- Pivot sleeve of a harvester head. Two join the track arms to the tracks; a third carries the rear knife.
- Datum: the hub's front end, whose gap to the supporting plate is 1 mm.
- Supporting plates: 145 mm between inner faces, with a 35 mm pin across.
- Each end takes a bronze bush of 42 mm outside diameter, 35 mm long.
- 12 mm plates hold the hub: in open 60.4 mm saddles at 31 to 43 and 126 to 138 mm on a track arm, in 60.4 mm holes at 21 to 33 and 77 to 89 mm on the knife.
- Load: about 28 kN across a track's pin, up to 50 kN at the knife; 10.5 kN endways from feeding.
- Swings many thousand times a week in mud and frost, and is greased by hand.
- 180 a year.

Since the hub has to be welded into plates, I take S355 tube and turn it to 60 mm outside. The length is 143 mm, which leaves 1 mm of play at each end between the supporting plates; the end faces take the feeding thrust.

Welding would pull finished bores out of line, so the two 42 mm seats are reamed together afterwards. Each is 35.2 mm deep and ends in a cone down to the 40 mm bore, which stops the bush. The wall is 9 mm at the seats and 10 mm between them.

With 14 kN on each bush of a track's hub the pressure is 14,000 / (35 × 35) = 11 MPa; the knife's is higher, but moderate for greased bronze. A single M6 hole takes the grease nipple, and the space round the pin leads grease to both bushes. The hole is 60 mm from the front end, 17 mm from the nearest plate on arm and knife alike. At mid-length, 71.5 mm from the front end, its axis would be only 5.5 mm from the knife's plate that starts at 77 mm, so a 5 mm weld there would run over the hole, and a grease coupler 15 mm across needs 7.5 mm. The hub must be welded in with the end nearer the hole forward; turned round, it would have the hole at 83 mm, under that plate.

The part in FreeCAD (millimetres):

```python
"""Mid hub."""

import FreeCAD as App
import Part
from FreeCAD import Vector

FRAME = 12
END_PLAY = 1
BUSH_SEAT = 42
BUSH_LENGTH = 35
SEAT_SPARE, DRILL_CONE = 0.2, 0.3
HUB = 60
HUB_BORE = 40
NIPPLE = 6
NIPPLE_AT = 60  # from the front end, midway between the arm's front plate and the knife's rear one
LUG_SPAN = 169
MID_HUB = LUG_SPAN - 2 * FRAME - 2 * END_PLAY


def half_section(points):
    """(radius, z) points, to be revolved about Z."""
    corners = [Vector(r, 0, z) for r, z in points]
    return Part.Face(Part.makePolygon(corners + corners[:1]))


length = MID_HUB
outside = HUB
bore = HUB_BORE
seat = BUSH_SEAT
depth = BUSH_LENGTH

i, s, o, floor = bore / 2, seat / 2, outside / 2, depth + SEAT_SPARE
end = [(i, floor + DRILL_CONE * (seat - bore)), (s, floor), (s, 0.5), (s + 0.5, 0), (o - 1, 0), (o, 1)]
section = half_section(end + [(r, length - z) for r, z in reversed(end)])
part = section.revolve(Vector(0, 0, 0), Vector(0, 0, 1), 360)
part = part.cut(Part.makeCylinder(NIPPLE / 2, outside, Vector(0, 0, NIPPLE_AT), Vector(1, 0, 0)))

result = part
Part.show(result)
```
